- Keeps a breaker's trip coil from touching the steel frame around it. The frame is live and connected to the circuit beyond the coil, so a touch would bypass the coil.
- One lies at each end of the coil: 2,000,000 a year.
- Datum: the coil's axis.
- Coil: enamelled 1.3 mm wire, 7.8 mm inside, 10.4 mm outside, 15.8 mm long.
- Frame arms: 17.5 mm apart. The frame's back stands 6.6 mm from the axis.
- A plastic tube, up to 7.6 mm thick, passes through.
- The coil warms in service and jerks in a short circuit.

Coil and frame leave 1.7 mm for two washers. At 0.8 mm each they fill the space and leave 0.1 mm for assembly.

The enamel alone could rub through against a steel edge when the coil jerks. Vulcanised fibre is tough, insulates, stands the warmth and comes as sheet, so each washer is one stroke of a press.

The hole is 7.7 mm and centres the washer on the tube. The outside is 11.8 mm, which overhangs the coil by 0.7 mm all round, so the last turn cannot reach the frame's arm over the edge. It also leaves 0.7 mm to the frame's back. Both faces are alike, so it cannot be fitted wrongly.

The part in CadQuery (millimetres):

```python
"""Coil washer. One at each end holds the coil off the yoke."""

import cadquery as cq

PLAY = 0.1
WASHER_D, WASHER_T = 11.8, 0.8
TUBE_D = 7.6

washer = (
    cq.Workplane("XY")
    .circle(WASHER_D / 2)
    .circle((TUBE_D + PLAY) / 2)
    .extrude(WASHER_T)
)

result = washer
```
